Please design the piece that carries a robot hand's thumb and swings it across the palm. One is needed.

Datum: the axis of an M6 bolt across a 33 mm gap in the palm, measured from the gap's lower end. The palm is 18 mm thick, and its edge runs 8.5 mm from the axis. The piece swings 80° toward the palm side and must stop at both ends.

The thumb's pivot, an M3 screw, lies 30.4 mm out and 30.0 mm up, with the thumb leaning 49° from the bolt. Its fork has a slot 11.2 mm wide, a floor 5.4 mm beyond the pivot and cheeks of 6.5 mm radius. On the palm side, from 5.1 mm before the pivot, the floor slopes away at 45°. The thumb folds 75° there, until that slope meets this piece. Its end is an oval, 22.5 × 17.3 mm.

Two 0.8 mm lines leave the palm's edge 5.6 mm to the palm side and 4.6 mm to the back of the axis, passing the bolt at mid-gap and rising 17°. The closing line pulls at least 32 N in a grip, 91 N at stall. It must resist 1.5 N acting 80 mm from the bolt, and swing this piece before the thumb's joints, whose levers are 3.8 and 3.2 mm.

The load asks for 1.5 × 80 = 120 N mm. I let the closing line enter 4.4 mm before the axis, so it passes the bolt at 4.7 mm. As it rises 17°, its lever is 4.7 × cos 17° = 4.5 mm: 32 × 4.5 = 144 N mm. That lever also beats both thumb joints, so the base swings first. The line clears the bolt's shank by 1.3 mm.

Two 6 mm lugs at the ends of the gap, bored 6.4 mm, leave a 20.4 mm window for the lines. Their 8.2 mm radius clears the palm by 0.3 mm. A heel at the back stops the piece open, though its 0.3 mm gap lets it tip 4° too far back: the heel must stand out 0.3 mm further, to touch the palm's edge when open. A flat on the palm side stops it at 80°. Over that swing the closing line turns sharply, so its mouth flares through 90° with a 2.4 mm radius and runs out in a flat.

A 10.6 mm tongue fits the thumb's fork, with a drum of 3.4 mm radius in a groove for the lines. For a single piece of this shape I print PETG on its back, with support under the oval collar, then drill both lugs in line.

The model, in CadQuery:

```python
"""Thumb base, as it sits in the open hand: the origin is the middle of the palm's wrist edge, x toward the thumb, y toward the back, z toward the fingers.
The bolt's axis, measured from the gap's lower end, is the z axis of SWING."""

import cadquery as cq
from math import cos, radians, sin, sqrt, tan

GAP = 0.3  # clearance of printed faces
LEAD_IN = 0.3  # chamfer at the mouths of bores
FAR = 30  # reach of a cut that runs out of the piece
LINE_D = 0.8  # tendon: smooth coated polyethylene braid, 90 kg fishing line, which stretches 0.3 % at the rated pull
FLARE_R, FLARE_L = 3 * LINE_D, 3.4  # radius and length of a bell mouth, wherever a line turns as it leaves a hole
PALM_T = 18
BACK = PALM_T / 2
CORNER_R = 1
BOLT_BORE = 6.4
HINGE_R = 8.5  # from a bolt to the palm's edge beside it
EAR_T = 6  # each of the two lugs of a folding piece
STOP_LAND = 2  # from the foot of a lug's stop face, square to the bolt, to where it begins
THUMB_X, THUMB_Z, THUMB_LEAN = 38.2, 19.1, 3.5
THUMB_SPAN = 33
THUMB_WINDOW = (3.5, 3.5)  # where the window ends beyond the bolt: palm side, back
THUMB_FACE, THUMB_COLLAR = -14, -10.5  # along the thumb: the wedge ends, the cone ends
THUMB_BASE_RANGE = 80
CHANNEL_D, CHANNEL_BEND = 2.4, 8  # bore and bend radius
KNUCKLE_MOUTH = {-1: 7, 1: 4}
BOLT_FLARE = 45
BOLT_THROAT = 2.2
THUMB_LAND = 2.2  # the thumb base's closing mouth runs out in a flat, so that the line meets no edge at full swing
THUMB_CROSS_Y = {-1: (-5.6, -4.4), 1: (4.6, 4.6)}  # the closing line's lever is the thumb's largest, so that the base swings before the thumb curls
TONGUE_BORE = 3.2
PASSAGE = 1.8  # room round the drum in a tongue
LINE_HOLE_D = 2
LINE_SHIFT = 0.6  # the opening hole lies so far outside a drum's radius, the closing hole so far inside, under a thick lip
THROAT = 2.3
MITRE = 45  # of a fork's floor; the tongue's mitre makes up the rest of the bend, and the two meet as the stop
KNUCKLE_X, KNUCKLE_Z, KNUCKLE_LEAN = 70.4, 47.2, 52.5
SKIN = [(-8, 22.4, 17.2), (0, 23, 17.8)]  # the thumb at its knuckle: z, width, depth
CHEEK, HUB, DRUM, TONGUE = 6.5, 5.1, 3.4, 10.6  # the knuckle's hinge
GROOVE, BEND = 5, 75
THUMB_STOP = 7.6  # how far the mitre on the thumb's knuckle tongue stands before the pivot
SWING = cq.Location((THUMB_X, 0, THUMB_Z), (0, 1, 0), THUMB_LEAN)  # z along the thumb bolt, x toward the thumb
DIAGONAL = cq.Location((0, 0, 0), (0, 1, 0), 45)


def spot(frame, x, y, z):
    """A point given in a frame."""
    return cq.Vector((frame * cq.Location((x, y, z))).toTuple()[0])


def plan(frame, x, z):
    """A point of a frame, as seen from the palm side."""
    p = spot(frame, x, 0, z)
    return p.x, p.z


def girth(z):
    """Width and depth of the thumb at z."""
    a, b = SKIN
    t = (z - a[0]) / (b[0] - a[0])
    return a[1] + t * (b[1] - a[1]), a[2] + t * (b[2] - a[2])


def hole_depth(side):
    """How far before (-1) or behind (1) a pivot the middle of a line's hole lies."""
    return DRUM + side * LINE_SHIFT


def mitre(front):
    """The point of a tongue's mitre that lies so far before the pivot."""
    return -front, front * tan(radians(BEND - MITRE)) - GAP / 2


def round_bore(d, length):
    """A bore along z about the origin, with a lead-in at both mouths."""
    r, h = d / 2, length / 2
    return (
        cq.Workplane("XZ")
        .polyline([(0, -h - 1), (r + LEAD_IN + 1, -h - 1), (r, LEAD_IN - h), (r, h - LEAD_IN), (r + LEAD_IN + 1, h + 1), (0, h + 1)])
        .close()
        .revolve(360, (0, 0, 0), (0, 1, 0))
    )


def bell_mouth(d, turn=90, width=FAR, land=0):
    """The flared end of a line's hole, along z from its throat at the origin; in a hinge it is only as wide as the groove. land: a flat round it."""
    def flare(angle):
        a = radians(angle)
        return d / 2 + FLARE_R * (1 - cos(a)), FLARE_R * sin(a)

    profile = cq.Workplane("XZ").moveTo(d / 2, 0).threePointArc(flare(turn / 2), flare(turn))
    if land:
        profile = profile.hLine(land)
    return (
        profile.lineTo(flare(turn)[0] + land, FLARE_L + land)
        .lineTo(0, FLARE_L + land)
        .lineTo(0, 0)
        .close()
        .revolve(360, (0, 0, 0), (0, 1, 0))
        .intersect(cq.Workplane("XY").box(width, FAR, FAR))
    )


THUMB_BASE_SPAN = (GAP, THUMB_SPAN - GAP)
low, high = THUMB_BASE_SPAN
frame = cq.Location((KNUCKLE_X, BACK - girth(0)[1] / 2, KNUCKLE_Z), (0, 1, 0), KNUCKLE_LEAN)  # the thumb's back lies flush with the palm's
top = -CHEEK - GAP

# The wedge between the bolt and the thumb, as thick as the palm, with its outer corners rounded
outline = [plan(SWING, -HINGE_R - 1, low), plan(SWING, 8, low), plan(SWING, 22.5, 4.5), plan(frame, 11.6, THUMB_FACE), plan(frame, -13.6, THUMB_FACE),
           plan(SWING, 6.5, high), plan(SWING, -HINGE_R - 1, high)]
plate = cq.Workplane("XZ", origin=(0, BACK, 0)).polyline(outline).close().extrude(PALM_T).edges("|Y").fillet(CORNER_R)
width, depth = girth(top)
sections = [
    cq.Workplane(cq.Plane(frame * cq.Location((shift, 0, z)))).ellipse(width / 2 + grow, depth / 2 + grow / 10).val()
    for z, shift, grow in ((THUMB_FACE, -0.9, 0.7), (THUMB_COLLAR, 0, 0.2), (top, 0, 0.2))
]
wedge = cq.Workplane(obj=cq.Solid.makeLoft(sections, True)).union(plate)

# The tongue that the thumb's first segment turns on, flush with the back
pivot = spot(frame, 0, 0, 0)
side_plane = cq.Plane(origin=pivot, xDir=(0, 1, 0), normal=spot(frame, -1, 0, 0) - pivot)  # x toward the back, y toward the wedge
root, back = CHEEK + 2, girth(0)[1] / 2
tongue = (
    cq.Workplane(side_plane)
    .moveTo(0, -HUB)
    .threePointArc((-HUB * sqrt(0.5), -HUB * sqrt(0.5)), (-HUB, 0))
    .lineTo(*mitre(HUB))
    .lineTo(*mitre(THUMB_STOP))
    .lineTo(-THUMB_STOP, root)
    .lineTo(back, root)
    .lineTo(back, -HUB)
    .close()
    .extrude(TONGUE / 2, both=True)
)
for side in (-1, 1):  # lead-in
    corner = frame * cq.Location((side * TONGUE / 2, 0, HUB)) * DIAGONAL
    tongue = tongue.cut(cq.Workplane(cq.Plane(corner)).box(1, FAR, 1))
piece = wedge.union(tongue)

# Two lugs on the bolt. A heel at the back meets the palm just past open, and a flat on the palm side when they are folded.
r, heel, length = HINGE_R - GAP, 5, high - low
swing = radians(THUMB_BASE_RANGE)
stop = [(-HINGE_R * cos(swing) + s * sin(swing), -HINGE_R * sin(swing) - s * cos(swing)) for s in (STOP_LAND, 12)]  # the palm's edge, as the folded piece sees it
nose = [(-r * cos(radians(a)), -r * sin(radians(a))) for a in ((THUMB_BASE_RANGE - 8) / 2, THUMB_BASE_RANGE - 8)]
arc = [(heel - r - heel * cos(radians(a)), BACK - heel + heel * sin(radians(a))) for a in (22.5, 45)]
middle = SWING * cq.Location((0, 0, (low + high) / 2))
rim = (
    cq.Workplane(cq.Plane(middle))
    .moveTo(*nose[1])
    .threePointArc(nose[0], (-r, 0))
    .lineTo(-r, BACK - heel)
    .threePointArc(*arc)
    .lineTo(arc[1][0] + 3, arc[1][1] + 3)
    .lineTo(-FAR, BACK + 2)
    .lineTo(-FAR, -FAR)
    .lineTo(*stop[1])
    .lineTo(*stop[0])
    .close()
    .extrude(length / 2 + 1, both=True)
)
piece = piece.cut(rim)
for end in THUMB_BASE_SPAN:  # lead-in
    corner = SWING * cq.Location((-r, 0, end)) * DIAGONAL
    piece = piece.cut(cq.Workplane(cq.Plane(corner)).box(1.2, FAR, 1.2))
front, rear = THUMB_WINDOW
window = (
    cq.Workplane(cq.Plane(middle))
    .polyline([(-FAR, -BACK), (front, -BACK), (rear, BACK), (-FAR, BACK)])
    .close()
    .extrude(length / 2 - EAR_T, both=True)
)
piece = piece.cut(window).cut(round_bore(BOLT_BORE, length).val().moved(middle))

# The groove in the tongue: open on the palm side and at the tip, with a drum left standing round the pivot
behind, groove_length = DRUM + PASSAGE, CHEEK + GAP - 1.5
groove = (
    cq.Workplane(side_plane)
    .polyline([(behind, -FAR), (behind, groove_length), (-FAR, groove_length), (-FAR, -FAR)])
    .close()
    .moveTo(0, 0)
    .circle(DRUM)
    .extrude(GROOVE / 2, both=True)
)
piece = piece.cut(groove).cut(round_bore(TONGUE_BORE, TONGUE).val().moved(side_plane.location))

# The lines' channels, from the bolt into the groove; the closing line's has its roof level with the hole across the hinge
for side in (-1, 1):
    x = THUMB_WINDOW[side > 0] - 1.5
    start = spot(SWING, x, THUMB_CROSS_Y[side][1], (low + high) / 2 + 0.3 * x)
    y = side * (hole_depth(side) - (side < 0) * (CHANNEL_D - LINE_HOLE_D) / 2)
    bend, end = [spot(frame, 0, y, 1 - groove_length - run) for run in (KNUCKLE_MOUTH[side], 0)]
    way = cq.Wire.makePolygon([start, bend, end]).fillet(CHANNEL_BEND)
    along = (bend - start).normalized()
    channel = cq.Workplane(cq.Plane(origin=start, normal=along)).circle(CHANNEL_D / 2).sweep(way)
    turn, land = (90, THUMB_LAND) if side < 0 else (BOLT_FLARE, 0)
    throat = cq.Plane(origin=start + along * (1.5 + BOLT_THROAT), normal=along * -1)
    piece = piece.cut(channel).cut(bell_mouth(CHANNEL_D, turn, land=land).val().moved(throat.location))

# The bell mouth of the closing line, at the end of the knuckle's groove
y = -hole_depth(-1) + (CHANNEL_D - LINE_HOLE_D) / 2
knuckle_mouth = bell_mouth(CHANNEL_D, width=GROOVE).val().moved(frame * cq.Location((0, y, -groove_length - THROAT)))

result = piece.cut(knuckle_mouth)
```
